Design the piston of a small double-acting gripper cylinder, bore 20.015 mm, that makes 120 cycles a minute at up to 6 bar. Distances run from the end cap on which it rests when retracted: the bore is relieved to 20.6 mm at first and narrows to its size by 2.5 mm, the front air hole spans 12.1 to 13.1 mm, and the front wall, its other stop after 4.3 mm of travel, stands at 13.2 mm. It joins a 6.97 mm steel rod whose end lies at 6.4 mm, by an M3 × 8 socket screw from the rear with a 5.5 × 3 mm head, and it carries a 20 × 14 × 2.2 mm Z-profile seal, a flexible magnet ring of 19.5 × 14 × 2 mm for outside switches and a 3 × 1 mm O-ring that stops air along the screw; yearly need 3,000.

The two stops and the stroke fix the length: 13.2 - 4.3 = 8.9 mm. I turn the piston from aluminium 6061-T6, with lands, grooves and pilot in one chucking so that they run true, and hard anodise it 25 µm thick for wear. The piston's sizes here are before the coat, which adds 0.025 mm to an outside diameter and takes as much from a hole.

The order along the axis follows from the bore. The magnet goes at the rear, where the relief is, sprung over a 15.4 mm lip. The seal groove, between two lands 1.15 mm long and 19.92 mm across, then stays in the true bore. At full travel the groove ends at 11.15 mm, 0.95 mm short of the front air hole.

Bosses of 11 mm, 0.3 mm high behind and 0.9 mm in front, take the stops and let air reach both faces at once.

The rod enters a 2.5 mm deep pilot. Under it, a 0.8 mm deep seat squeezes the small O-ring by a fifth. The screw's head is sunk 0.5 mm below the rear face.

The part in build123d (millimetres):

```python
"""Piston."""

from build123d import *

LEAD_IN = 0.3
EDGE_BREAK = 0.2
RING_Z = 1.5
BORE_END_Z = 19.2
STROKE = 4.3  # travel between the end cap and the front wall
ROD_SIZE = 7
ROD_HOLE_D = ROD_SIZE + 0.03  # the rod's pilot, bored; H8 once anodised
CAP_T = 3.5
RING_T = 1
CAP_Z = RING_Z + RING_T
PISTON_Z = CAP_Z + CAP_T
PISTON_L = BORE_END_Z - STROKE - PISTON_Z
PISTON_D = 19.92
BOSS_D = 11  # stop bosses, which let the air reach both faces
REAR_BOSS_L = 0.3
MAGNET_LIP_D = 15.4
MAGNET_LIP_L = 0.8
MAGNET_SEAT_D = 14
MAGNET_SEAT_L = 2.1
LAND_L = 1.15
PISTON_GROOVE_D, PISTON_GROOVE_W = 13.96, 2.5  # for a Z-ring 20 x 14 x 2.2; 14 h9 once anodised
BOLT_SEAT_D = 6
BOLT_SEAT_DEPTH = 3.5
BOLT_HOLE_D = 3.2
PILOT_DEPTH = 2.5
GASKET_SEAT_D = 5.35
GASKET_SEAT_DEPTH = 0.8
MAGNET_SEAT_Z = REAR_BOSS_L + MAGNET_LIP_L
REAR_LAND_Z = MAGNET_SEAT_Z + MAGNET_SEAT_L
PISTON_GROOVE_Z = REAR_LAND_Z + LAND_L
PISTON_FACE_Z = PISTON_GROOVE_Z + PISTON_GROOVE_W + LAND_L
FROM_BASE = (Align.CENTER, Align.CENTER, Align.MIN)
FROM_TOP = (Align.CENTER, Align.CENTER, Align.MAX)

r, boss, lip, pilot = PISTON_D / 2, BOSS_D / 2, MAGNET_LIP_D / 2, ROD_HOLE_D / 2
with BuildPart() as piston:
    with BuildSketch(Plane.XZ):
        Polygon(
            (0, 0), (boss, 0), (boss, REAR_BOSS_L), (lip - LEAD_IN, REAR_BOSS_L), (lip, REAR_BOSS_L + LEAD_IN), (lip, REAR_LAND_Z),
            (r - EDGE_BREAK, REAR_LAND_Z), (r, REAR_LAND_Z + EDGE_BREAK), (r, PISTON_FACE_Z - LEAD_IN), (r - LEAD_IN, PISTON_FACE_Z),
            (boss, PISTON_FACE_Z), (boss, PISTON_L - LEAD_IN), (boss - LEAD_IN, PISTON_L),
            (pilot + LEAD_IN, PISTON_L), (pilot, PISTON_L - LEAD_IN), (pilot, PISTON_L - PILOT_DEPTH), (0, PISTON_L - PILOT_DEPTH), align=None)
        # Grooves for the seal and the magnet
        with Locations((PISTON_GROOVE_D / 2, PISTON_GROOVE_Z)):
            Rectangle(r, PISTON_GROOVE_W, align=Align.MIN, mode=Mode.SUBTRACT)
        with Locations((MAGNET_SEAT_D / 2, MAGNET_SEAT_Z)):
            Rectangle(r, MAGNET_SEAT_L, align=Align.MIN, mode=Mode.SUBTRACT)
    revolve(axis=Axis.Z)

    # The screw's way, and its O-ring's seat under the rod's end
    Cylinder(BOLT_HOLE_D / 2, PISTON_L, align=FROM_BASE, mode=Mode.SUBTRACT)
    Cylinder(BOLT_SEAT_D / 2, BOLT_SEAT_DEPTH, align=FROM_BASE, mode=Mode.SUBTRACT)
    Cone(BOLT_SEAT_D / 2 + LEAD_IN, BOLT_SEAT_D / 2, LEAD_IN, align=FROM_BASE, mode=Mode.SUBTRACT)
    with Locations((0, 0, PISTON_L - PILOT_DEPTH)):
        Cylinder(GASKET_SEAT_D / 2, GASKET_SEAT_DEPTH, align=FROM_TOP, mode=Mode.SUBTRACT)

result = piston.part
```
